This shaft links two spur stages in a robot's forearm, passing over a motor. Distances are in mm from the rear gear's outer face.
- Rear gear 0–10, front gear 200–210; both have a 10 mm bore and a keyway for a 3 mm key.
- Ball bearings 10 x 26 x 8 at 11–19 and 191–199, with 1 mm washers between them and the gears. Their inner rings need a shoulder of at least 12 mm.
- Lip seals in 22 mm bores, 5 wide, at 22–27 and 186–191, keep grease out of the motor bay.
- Peak torque 7.3 N m, up to 3,270 rpm.
- The rear bearing goes on at the bench. The front bearing and gear go on inside the forearm, where nothing can back the shaft against a press.

Torque is easy here: 7.3 N m in a 10 mm end gives 37 MPa before the keyway's notch. Bending gives more: the front gear's teeth, on a 19.2 mm pitch circle, push with 810 N, 10 mm from the bearing's middle, which makes 82 MPa. Together that is 105 MPa, and tempered 42CrMo4 yields above 650. Seals and assembly decide the shape.

Between the bearings I make the shank 13 mm. It suits a 13 x 22 x 5 seal, and with 0.5 mm chamfers its ends still offer the bearings 12 mm. Such chamfers are too short and steep to spread a seal's lip, so the seals go on over a tapered assembly sleeve. The seals rub at over 2 m/s on the shank, so it is induction-hardened and ground. 42CrMo4 hardens well and is tough enough for the keyways.

The rear bearing's journal is 10.008 mm, a light press. The front one is 9.992, so that bearing slides on by hand. An M4 thread in the front end takes a screw with a 15 mm end washer, 2 mm thick, that clamps gear, washer and inner ring against the shoulder. Without it the screw's 7 mm head would sink into the gear's 10 mm bore. The shaft ends at 209.5, half a millimetre inside the gear, so the end washer presses on the gear and not on the shaft. Both ends are turned from bar, then the keyways are milled. Turning doesn't hold the bearings' journals closely enough, so they are ground with the shank, after hardening.

The model, in FreeCAD:

```python
"""Layshaft."""

import FreeCAD as App
import Part
from FreeCAD import Vector
import math

LEAD_IN = 0.5
SLIP = 0.03  # comes off the shaft under both keyed gears; the rear one is also bonded, the front one clamped
RING_FIT = 0.008
PITCH = {4: 0.7}
TAP_DRILL = {4: 3.3}


def turned(profile):
    """A body of revolution about Z, from (diameter, height) corners."""
    points = [Vector(d / 2, 0, z) for d, z in profile]
    section = Part.Face(Part.makePolygon(points + points[:1]))
    return section.revolve(Vector(0, 0, 0), Vector(0, 0, 1), 360)


def pocket(z, width, length, floor, top):
    """A round-ended keyway cutter along Z, from x = floor to x = top."""
    r = width / 2
    low, high = z - (length - width) / 2, z + (length - width) / 2
    a, b = Vector(floor, r, low), Vector(floor, r, high)
    c, d = Vector(floor, -r, high), Vector(floor, -r, low)
    outline = Part.Wire([
        Part.LineSegment(a, b).toShape(),
        Part.Arc(b, Vector(floor, 0, high + r), c).toShape(),
        Part.LineSegment(c, d).toShape(),
        Part.Arc(d, Vector(floor, 0, low - r), a).toShape(),
    ])
    return Part.Face(outline).extrude(Vector(top - floor, 0, 0))


def tapped(m, depth, start):
    """A tapped hole's cutter, down from z = start, with its pilot hole."""
    d, end = TAP_DRILL[m], start - depth
    bottom = end - 3 * PITCH[m]
    tip = bottom - d / 2 * math.tan(math.radians(20))
    return turned([(0, start), (m, start), (m, end), (d, end), (d, bottom), (0, tip)])


SPUR_WIDTH = 10
GEAR_BORE = 10
PARALLEL_KEY_B = 3  # width
PARALLEL_KEY_L = 8  # length over the round ends
FORE_WALL = 646
J5_MOTOR_X = 446
LAY_BEARING, LAY_SEAL, LAY_WASHER = (10, 26, 8), (13, 22, 5), (10.1, 16, 1)  # the seals run on the hardened shank, whose ends keep a 6000's abutment inside their chamfers
LAYSHAFT_LENGTH, LAY_SHOULDER = FORE_WALL - J5_MOTOR_X + SPUR_WIDTH, SPUR_WIDTH + LAY_WASHER[2] + LAY_BEARING[2]
LAY_HUB = SPUR_WIDTH + 0.5
LAY_END = LAYSHAFT_LENGTH - 0.5
LAY_KEYS, KEY_SEAT = (5.5, LAYSHAFT_LENGTH - 5.5), 3.2

gear_seat = GEAR_BORE - SLIP
rear_ring = LAY_BEARING[0] + RING_FIT
front_ring = LAY_BEARING[0] - RING_FIT
shank = LAY_SEAL[0]

outside = [
    (gear_seat - 2 * LEAD_IN, 0),
    (gear_seat, LEAD_IN),
    (gear_seat, LAY_HUB),
    (rear_ring, LAY_HUB),
    (rear_ring, LAY_SHOULDER),
    (shank - 2 * LEAD_IN, LAY_SHOULDER),
    (shank, LAY_SHOULDER + LEAD_IN),
    (shank, LAYSHAFT_LENGTH - LAY_SHOULDER - LEAD_IN),
    (shank - 2 * LEAD_IN, LAYSHAFT_LENGTH - LAY_SHOULDER),
    (front_ring, LAYSHAFT_LENGTH - LAY_SHOULDER),
    (front_ring, LAYSHAFT_LENGTH - LAY_HUB),
    (gear_seat, LAYSHAFT_LENGTH - LAY_HUB),
    (gear_seat, LAY_END - LEAD_IN),
    (gear_seat - 2 * LEAD_IN, LAY_END),
]
inside = [(0, 0), (0, LAY_END)]
piece = turned(outside + inside[::-1])

for z in LAY_KEYS:
    piece = piece.cut(pocket(z, PARALLEL_KEY_B, PARALLEL_KEY_L, KEY_SEAT, 5.5))
piece = piece.cut(tapped(4, 11, LAY_END))

result = piece
Part.show(result)
```
